- Closes the front of a rover's electronics box and carries its cable connectors.
- The box is a channel of 1.5 mm aluminium, 432 wide and 148 high outside. Its upper edges turn inward by 22 mm, measured from the outer faces. Datum: the middle of its underside, at the front edge.
- M4 screws come through the box 12 mm behind that edge: at heights of 25 and 125 in each side, and 70 mm either side of the middle in the floor and in a gasketed lid on top.
- Five round connectors: 23 mm opening, four M3 screws on a 24.6 mm square, 31 mm flange, 32.5 mm coupling ring turned by hand.
- Three M20 cable glands.
- Dust and showers. The panel must come out with its connectors wired.
- One a year.

The screws arrive from all four sides, so the panel needs a flange on every edge. I cut it from 1.5 mm 5052-H32, which bends without cracking, and fold four flanges 20 mm deep. They also stiffen the wall against the pull of the cables.

The lower flange stands on the box's floor. The upper one lies level with the inturned edges and fits between them with 0.3 mm at each end, so the lid's gasket gets one flat seat. Small ears close most of the wall under those edges. Eight 5.4 mm holes take M4 clinch nuts, because 1.5 mm is too thin to tap and nobody can hold a nut inside.

All openings lie in one row, 30 mm above the underside. The connectors are 47 mm apart, which leaves 14.5 mm between coupling rings for fingertips. The row sits off centre to leave room for two glands at one end and one at the other, in holes of 20.3 mm.

The panel is 428.4 mm wide, which leaves 0.3 mm a side for the screws to draw in. At 428.96 mm, exactly the box's inside, a fold that comes out slightly wide would jam it.

Bare corners would let rain in. The bends leave a hole of 3.4 × 3.1 mm at each end of the lower flange, and under each inturned edge a hole of 3.4 × 1.6 mm and a slot of 2 × 1.6 mm. Between them, a gap of 0.2 mm runs along the top of each ear, and each slot opens upward into the 0.3 mm at the end of the upper flange. So I seal the panel with neutral-cure silicone once it is screwed in and before the lid's gasket is laid. It fills the holes, the slots and the gaps above them, and a bead runs along the side and lower joints and the tops of the ears. A knife frees the panel again.

The part in CadQuery (millimetres):

```python
"""Front panel, drawn lying on its outer face: the origin is the brief's datum, y runs up the wall and z into the box."""

import cadquery as cq

T15 = 1.52
CLEAR = {3: 3.4, 4: 4.5, 5: 5.5, 6: 6.6, 8: 9.0}
CLINCH_HOLE = 5.4  # for a clinch nut M4
BODY_SHELL = {"holes": 24.6, "cut_out": 23}  # MIL-DTL-38999 series III
BODY_W = 432
BODY_H = 148
BODY_LIP = 22
BEND_R = 1.6
PANEL_W, PANEL_FLANGE, PANEL_SCREWS, PANEL_SCREW_IN, PANEL_SCREW_X = BODY_W - 2 * (T15 + 0.3), 20, (25, 125), 12, 70  # 0.3 of play a side in the box
SOCKETS_X, SOCKETS_Z = (-117, -70, -23, 24, 71), 30
GLANDS_X = (125, 160, -160)
GLAND_D = 20

SETBACK = T15 + BEND_R
PANEL_WEB, PANEL_TOP = (PANEL_W / 2 - SETBACK, T15 + SETBACK, BODY_H - SETBACK), BODY_W / 2 - BODY_LIP - 0.3  # the flat between the bends; the top flange lies between the tub's lips


def bent(plane, edge, middle):
    """The section of a flange with its outer face at edge, bent square into a web that runs to the middle."""
    way = 1 if middle > edge else -1
    return (
        plane.moveTo(edge, PANEL_FLANGE)
        .lineTo(edge, SETBACK)
        .tangentArcPoint((edge + way * SETBACK, 0), relative=False)
        .lineTo(middle, 0)
        .lineTo(middle, T15)
        .lineTo(edge + way * SETBACK, T15)
        .tangentArcPoint((edge + way * T15, SETBACK), relative=False)
        .lineTo(edge + way * T15, PANEL_FLANGE)
        .close()
    )


half, y0, y1 = PANEL_WEB

# side flanges
panel = bent(cq.Workplane("XZ", origin=(0, y1, 0)), -PANEL_W / 2, 0).extrude(y1 - y0)
panel = panel.union(bent(cq.Workplane("XZ", origin=(0, y1, 0)), PANEL_W / 2, 0).extrude(y1 - y0))

# bottom and top flanges
for y, width in ((T15, half), (BODY_H, PANEL_TOP)):
    panel = panel.union(bent(cq.Workplane("YZ"), y, BODY_H / 2).extrude(width, both=True))

# ears close the wall under the tub's lips, a relief away from the top flange
ear_w = half - (PANEL_TOP + 2)
for x in (-half, PANEL_TOP + 2):  # silicone fills what the bends leave open at the corners
    panel = panel.union(cq.Workplane("XY", origin=(x, y1, 0)).box(ear_w, BEND_R - 0.2, T15, centered=False))

# clinch nuts in the flanges
side_nuts = [(y, PANEL_SCREW_IN) for y in PANEL_SCREWS]
panel = panel.cut(cq.Workplane("YZ").pushPoints(side_nuts).circle(CLINCH_HOLE / 2).extrude(PANEL_W, both=True))
edge_nuts = [(s * PANEL_SCREW_X, PANEL_SCREW_IN) for s in (-1, 1)]
panel = panel.cut(cq.Workplane("XZ").pushPoints(edge_nuts).circle(CLINCH_HOLE / 2).extrude(2 * BODY_H, both=True))

# openings for the sockets, their screws and the glands
sockets = [(-x, SOCKETS_Z) for x in SOCKETS_X]
socket_holes = [
    (x + i * BODY_SHELL["holes"] / 2, z + j * BODY_SHELL["holes"] / 2)
    for x, z in sockets for i in (-1, 1) for j in (-1, 1)
]
glands = [(-x, SOCKETS_Z) for x in GLANDS_X]
for points, d in ((sockets, BODY_SHELL["cut_out"]), (socket_holes, CLEAR[3]), (glands, GLAND_D + 0.3)):
    panel = panel.cut(cq.Workplane("XY").pushPoints(points).circle(d / 2).extrude(T15))

result = panel
```
